Tread for the lane wheels of a warehouse shuttle that runs on flat steel rails.

- The wheel's axis stands 52 mm above the rail.
- The steel hub is 88 mm in diameter and 38 mm wide. It has three grooves, 4 mm wide and 1 mm deep, centred 9.5, 19 and 28.5 mm from one side.
- Load per wheel: 2.3 kN, doubled for a moment at gaps in the rail.
- Speed up to 1.4 m/s; drive torque 13 N·m, in both directions.
- The body's wheel arch has a radius of 57 mm about the axis.
- Dry, dusty floors; the tread must not come loose or walk off the hub.
- Quantity: 2,400 a year.

Polyurethane carries more load on a narrow tread than soft rubber does, and it still grips steel. I choose a two-part grade of 95 Shore A, cast hot onto the blasted and primed hub. That gives a bond over the whole rim, and the material fills the three grooves, which lock it sideways.

The axle height fixes the outer radius at 52 mm, so the tyre is 8 mm thick and clears the arch by 5 mm. It covers the full 38 mm of the hub. Between the bevels, 35 mm bear on the rail: 2.3 kN makes about 66 N per millimetre of width.

The middle stands 0.2 mm higher than the shoulders, which keeps the load off the edges when a rail is slightly tilted. Both edges have a 1.5 mm bevel, so they do not start to peel at a rail joint.

CAD program (build123d, mm):

```python
"""Tyre. Cast polyurethane of 95 Shore A, bonded to the hub and slightly crowned."""

from build123d import *

EDGE = 0.5  # lead-in chamfer
KEY = {19: (6, 6, 3.5, 2.8), 20: (6, 6, 3.5, 2.8), 25: (8, 7, 4, 3.3), 30: (8, 7, 4, 3.3)}
WHEEL_D, WHEEL_W, HUB_D = 104, 38, 88
TYRE_GROOVE = (4, 1)  # width and depth of the three grooves that key a tyre to its hub
AXLE_D = 25
CARTRIDGE_D = 62
CARTRIDGE_L = 50
COLLAR_D = 32
COLLAR_T = 2
WHEEL_AT, WEB_T, DISH_D, DISH_DEPTH = 37, 18.5, 74, 2
WEB_AT = CARTRIDGE_L + COLLAR_T
Z = Vector(0, 0, 1)


def outline(points, plane=Plane.XY):
    with BuildSketch(plane) as s:
        with BuildLine():
            Polyline(*points, close=True)
        make_face()
    return s.sketch


def half_section(start, outside, inside=None, edge=EDGE):
    """The section of a turned piece from z = start: each step is (diameter, z where it ends). Outer corners get a chamfer."""
    def run(steps):
        starts = [start, *(z for _, z in steps)]
        return [Vector(d / 2, z) for (d, end), begin in zip(steps, starts) for z in (begin, end)]

    ring, points = run(outside) + run(inside or [(0, outside[-1][1])])[::-1], []
    for before, p, after in zip(ring[-1:] + ring, ring, ring[1:] + ring[:1]):
        a, b = p - before, after - p
        if a.cross(b).Z > 0 and p.X > 0 and min(a.length, b.length) >= 2.5 * edge > 0:
            points += [p - a.normalized() * edge, p + b.normalized() * edge]
        else:
            points.append(p)
    return outline([(p.X, p.Y) for p in points], Plane.XZ)


def hub_keyway(d):
    width, _, _, depth = KEY[d]
    return outline([(0, -width / 2), (d / 2 + depth, -width / 2), (d / 2 + depth, width / 2), (0, width / 2)])


def tyre_grooves(start, end):
    return [(start + (end - start) * k / 4 - TYRE_GROOVE[0] / 2, start + (end - start) * k / 4 + TYRE_GROOVE[0] / 2) for k in (1, 2, 3)]


def rim(d, start, end):
    return [*(step for a, b in tyre_grooves(start, end) for step in ((d, a), (d - 2 * TYRE_GROOVE[1], b))), (d, end)]


def make_wheel_hub():
    web = WEB_AT - WHEEL_AT
    with BuildPart() as p:
        revolve(half_section(0, rim(HUB_D, 0, WHEEL_W), [(CARTRIDGE_D + 6, web), (AXLE_D, web + WEB_T), (COLLAR_D + 4, WHEEL_W - DISH_DEPTH), (DISH_D, WHEEL_W)]), axis=Axis.Z)
        extrude(hub_keyway(AXLE_D), amount=WHEEL_W, dir=Z, mode=Mode.SUBTRACT)
    return p.part


r, shoulder, bevel, bore = WHEEL_D / 2, WHEEL_D / 2 - 0.2, 1.5, HUB_D / 2 - 2 * TYRE_GROOVE[1]
with BuildPart() as p:
    revolve(outline([(bore, 0), (shoulder - bevel, 0), (shoulder, bevel), (r, WHEEL_W / 2), (shoulder, WHEEL_W - bevel), (shoulder - bevel, WHEEL_W), (bore, WHEEL_W)], Plane.XZ), axis=Axis.Z)
    add(make_wheel_hub(), mode=Mode.SUBTRACT)

result = p.part
```
